A busbar support needs a beam to carry its insulators between two end brackets. The datum is the middle of the insulators' seat plane.

- The brackets offer upright flat faces 506 mm apart. One M6 bolt passes through each, 19 mm above the seat plane. Each bracket's lower lip reaches 9 mm inward from its face, 4.5 to 6.5 mm below the seat plane.
- The lower insulator stands on five rings, 24.5 mm across, at 0, ±115 and ±215 mm. It is 456 mm long.
- M6 studs stand at 0 and ±115 mm. Each is held by a nut above the seat and an 18 mm washer and nut below. Their feet reach 12.3 mm below the seat plane and should not stick out.
- Copper bars put 105 N on the beam at each of ±57.5 and ±172.5 mm, permanently. Keep stress under 0.6 of yield.
- The beam is part of the earth path, indoors.
- The bending die is a 20 mm V, 490 mm long. Yearly need: 3,000.

Taking the ends as free to turn, the bars bend the beam with 210 x 253 - 105 x 230 = 29 N m. A channel in 2.5 mm S235, flanges down, has about 246 mm³ at a stud hole. That gives 118 MPa, under the 141 allowed.

- The deck is flat over 28 mm, enough for the 24.5 mm rings. Stud holes are a close 6.4 mm.
- Flanges 14.5 mm deep are about the shortest that the 20 mm V will bend, and they hide the stud feet.
- Tabs turned up at the ends meet the brackets, each with a 7 mm hole.
- The tabs are bent first. The 490 mm die then fits between them for the flanges, which are 483 mm long and stop short of the tabs' bends and, by 2.5 mm at each end, of the brackets' lips.

Laser and brake need no special tool at this volume. Zinc plating protects the steel and keeps the earth joints conductive.

The part in CadQuery (millimetres):

```python
"""Channel. The deck's top is z = 0: flanges down, tabs up."""

import cadquery as cq

PITCH = 115
TIES = [-PITCH, 0, PITCH]
CLIP, BOLT_HOLE = 3, 7
CHANNEL_T, CHANNEL_R, CHANNEL_L, CHANNEL_H, FLANGE_L = 2.5, 3.2, 506, 14.5, 483
TAB_W, TAB_H, TAB_HOLE_H = 28, 29, 19
ANCHOR_HOLE = 6.4  # ISO 273 fine
CHANNEL_W = TAB_W + 2 * (CHANNEL_R + CHANNEL_T)


def u_section(workplane, width, height, t, radius):
    """A strip bent to a U, by its outside sizes; its back lies on y = 0."""
    outer = radius + t
    return (
        workplane.moveTo(-width / 2, height)
        .vLineTo(outer)
        .tangentArcPoint((outer, -outer))
        .hLineTo(width / 2 - outer)
        .tangentArcPoint((outer, outer))
        .vLineTo(height)
        .hLineTo(width / 2 - t)
        .vLineTo(outer)
        .tangentArcPoint((-radius, -radius))
        .hLineTo(-width / 2 + outer)
        .tangentArcPoint((-radius, radius))
        .vLineTo(height)
        .close()
    )


flanges = (
    u_section(cq.Workplane("YZ"), CHANNEL_W, CHANNEL_H, CHANNEL_T, CHANNEL_R)
    .extrude(FLANGE_L / 2, both=True)
    .rotate((0, 0, 0), (1, 0, 0), 180)
)
tabs = u_section(
    cq.Workplane("XZ", origin=(0, 0, -CHANNEL_T)),
    CHANNEL_L, TAB_H + CHANNEL_T, CHANNEL_T, CHANNEL_R,
).extrude(TAB_W / 2, both=True)
bolt_holes = (
    cq.Workplane("YZ", origin=(0, 0, TAB_HOLE_H))
    .circle(BOLT_HOLE / 2)
    .extrude(CHANNEL_L / 2, both=True)
)

channel = (
    flanges.union(tabs)
    .edges("|Y and <Z").chamfer(CLIP)
    .edges("|X and >Z").chamfer(CLIP)
    .cut(bolt_holes)
    .copyWorkplane(cq.Workplane("XY"))
    .pushPoints([(x, 0) for x in TIES])
    .hole(ANCHOR_HOLE)
)

result = channel
```
